The return pulley of a small toothed belt needs an axle. The pulley has its own ball bearings and a 5 mm bore, and its hub is 10.4 long.

Measure from the floor of the pocket in which it turns, in a PVC wall. Below that floor is a blind hole, 5 mm across and 4.5 deep. A removable aluminium cover, 2 thick, has its inner face 10.5 above the floor and a 4.1 mm hole in line. The belt's middle runs at 5.5 and pulls sideways with up to 60 N. The axle must go in by hand and come out once the cover is off, because technicians change the belt on site. Some salt moisture gets in. We build 200 machines a year, with one axle each.

Held in 4 mm of PVC alone, the pin would lean under the belt's pull as the plastic creeps. So it is borne at both ends: one in the wall's hole, the other by a 4 mm spigot in the cover.

The span from the middle of the hole to the middle of the cover is 13.5 mm. The 60 N bend the pin with about 200 N mm, which is 17 MPa in 5 mm stainless steel.

The body is 4.97 mm across, a slip fit in pulley and wall, and 14.4 mm long to its shoulder. With 4 mm in the wall, the shoulder ends 0.1 mm short of the cover, which keeps the pin in without a screw or clip. The spigot is 3 mm long and passes right through the cover. Both ends have 0.5 mm chamfers. It is a plain turned part in 303, which machines well and stands some salt moisture.

The part in build123d (millimetres):

```python
"""Idler pin. Borne at both ends, and shut in between the wall and the idler cover.

z = 0 is its end in the wall, 4 below the pocket's floor; z points to the cover."""

from build123d import *

SLIP = 0.03
LEAD_IN = 0.5
SHEET = 2
WALL_T = 20
BELT_FLOOR = 7.5
IDLER_BORE = 5
IDLER_PIN_DEEP = 4
IDLER_END_PLAY = 0.1
IDLER_PIN_L = IDLER_PIN_DEEP + WALL_T - SHEET - BELT_FLOOR - IDLER_END_PLAY  # to its shoulder
IDLER_SPIGOT = (4, 3)
STANDING = (Align.CENTER, Align.CENTER, Align.MIN)

with BuildPart() as pin:
    Cylinder((IDLER_BORE - SLIP) / 2, IDLER_PIN_L, align=STANDING)
    with Locations((0, 0, IDLER_PIN_L)):
        Cylinder(IDLER_SPIGOT[0] / 2, IDLER_SPIGOT[1], align=STANDING)
    rims = pin.edges().filter_by(GeomType.CIRCLE).sort_by(Axis.Z)
    chamfer([rims[0], rims[-1]], LEAD_IN)

result = pin.part
```
